The hollow base of a benchtop robot is open underneath, and the plate that closes it also carries the wiring board; 600 a year are needed, for dry indoor use. Taking the waist axis as datum, the opening runs from x −118 to 62 and is 116 mm wide with 35 mm corners, inside a recess 11 mm larger all round and 5 mm deep, with a flat bench plate across its mouth. Four M3 threads sit in the recess at x −70 and 14, y ±63.5, and the board stands on four pressed-in M3 standoffs at x −104 and −44, y ±35.

Plate and screw heads have to stay inside the 5 mm recess, or the base would rock on the bench plate. A 1.9 mm sheet with 1.65 mm button heads takes 3.55 mm and leaves 1.45 mm.

I choose mild steel because the standoffs are clinched: the sheet has to flow round their feet and then hold them when the board's plugs are pulled. Zinc plating is enough indoors.

The outline is laser cut to 200 × 136 mm with 45 mm corners. That laps the opening by 10 mm all round and leaves 1 mm of play in the recess. The four fixing holes are 3.4 mm. The four 4.2 mm holes for the standoffs are drilled in a jig, since clinching wants a truer hole than the laser leaves.

The part in build123d (millimetres):

```python
"""Floor plate."""

from typing import NamedTuple
from build123d import *

class Holes(NamedTuple):
    """Like holes: their mouths, the way out of them, and a counterbore (d, depth) or countersink (d,) as head."""
    mouths: list
    out: Vector
    d: float
    depth: float
    kind: str = "drill"  # drill, tap, ream, bore, or flat for a flat bottom
    through: bool = False
    head: tuple = ()


WAYS = {"+X": (1, 0, 0), "-X": (-1, 0, 0), "+Y": (0, 1, 0), "-Y": (0, -1, 0), "+Z": (0, 0, 1), "-Z": (0, 0, -1)}
CENTRE = [(0, 0)]


def blind(way, level, points, d, depth, kind="drill", head=()):
    """Holes in the face that looks that way at that level; points are on the other two axes."""
    k = "XYZ".index(way[1])
    return Holes([Vector(*p[:k], level, *p[k:]) for p in points], Vector(WAYS[way]), d, depth, kind, False, head)


def through(*args, **words):
    return blind(*args, **words)._replace(through=True)


def grid(us, vs):
    return [(u, v) for u in us for v in vs]


EDGE = 0.3
PITCH = {2: 0.4, 2.5: 0.45, 3: 0.5, 4: 0.7, 5: 0.8, 8: 1.25, 16: 1.5}
SHEET_14 = 1.9
FLOOR_X = (-118, 62)
FLOOR_W = 116
FLOOR_R = 35
FLOOR_LAP = 10
FLOOR_SCREWS = grid((-70, 14), (-63.5, 63.5))
BOARD_X = -74
BOARD_SCREWS = grid((-30, 30), (-35, 35))
FLOOR_PLATE_HOLES = {"board": through("+Z", SHEET_14, [(BOARD_X + x, y) for x, y in BOARD_SCREWS], 4.2, SHEET_14)}
CUT = Mode.SUBTRACT


def along_z(sketch, z0, z1, mode=Mode.ADD, taper=0):
    """Extrudes a sketch of (x, y) from z0 to z1; with taper it narrows toward z1."""
    face = Plane.XY.offset(z0) * sketch
    extrude([f if f.normal_at().Z * (z1 - z0) > 0 else -f for f in face.faces()], abs(z1 - z0), taper=taper, mode=mode)


def discs(d, points=CENTRE):
    with BuildSketch() as sketch:
        with Locations(*points):
            Circle(d / 2)
    return sketch.sketch


def box(u0, u1, v0, v1, r=0):
    return outline([(u0, v0), (u1, v0), (u1, v1), (u0, v1)], r)


def outline(corners, r=0):
    """A polygon with its corners rounded by r, or by a corner's own third number."""
    points = [c[:2] for c in corners]
    clockwise = sum(a[0] * b[1] - a[1] * b[0] for a, b in zip(points, points[1:] + points[:1])) < 0
    with BuildSketch() as sketch:
        Polygon(*(points[::-1] if clockwise else points), align=None)
        for corner in corners:
            if radius := corner[2] if len(corner) > 2 else r:
                fillet(sketch.vertices().sort_by_distance((*corner[:2], 0))[0], radius)
    return sketch.sketch


def spun(corners):
    """The solid that a section of (radius, z) sweeps about z."""
    with BuildPart() as solid:
        revolve(Plane.XZ * outline(corners), Axis.Z)
    return solid.part


def hole_section(h):
    """Half a hole's section from its mouth down; a blind hole ends in its drill's point."""
    r = h.d / 2
    mouth = [(r, 0.2)]
    if len(h.head) == 2:
        mouth = [(h.head[0] / 2, 1), (h.head[0] / 2, -h.head[1]), (r, -h.head[1])]
    elif h.head or h.kind == "bore":
        rim = h.head[0] / 2 if h.head else r + EDGE
        mouth = [(rim, 0.2), (rim, 0), (r, r - rim)]
    end = [(r, -h.depth), (0, -h.depth)]
    if h.through:
        end = [(r, -h.depth - 0.2), (0, -h.depth - 0.2)]
    elif h.kind in ("drill", "tap", "ream"):
        core, extra = pilot_drill(h)
        end = [(r, -h.depth), (core / 2, -h.depth)] * bool(extra) + [(core / 2, -h.depth - extra), (0, -h.depth - extra - 0.3 * core)]
    return [(0, mouth[0][1]), *mouth, *end]


def pilot_drill(h):
    """The drill that goes before a tap or reamer, and how much deeper."""
    if h.kind == "tap":
        return h.d - PITCH[h.d], 2 * PITCH[h.d]
    return (round(h.d - (0.2 if h.d < 13 else 0.5), 1), 1) if h.kind == "ream" else (h.d, 0)


def drill(holes):
    for h in holes.values():
        tool = spun(hole_section(h))
        add([Plane(mouth, z_dir=h.out) * tool for mouth in h.mouths], mode=CUT)


def floor_opening(lap=0):
    return box(FLOOR_X[0] - lap, FLOOR_X[1] + lap, -FLOOR_W / 2 - lap, FLOOR_W / 2 + lap, FLOOR_R + lap)


with BuildPart() as plate:
    along_z(floor_opening(FLOOR_LAP), 0, SHEET_14)
    along_z(discs(3.4, FLOOR_SCREWS), 0, SHEET_14, CUT)
    drill(FLOOR_PLATE_HOLES)

result = plate.part
```
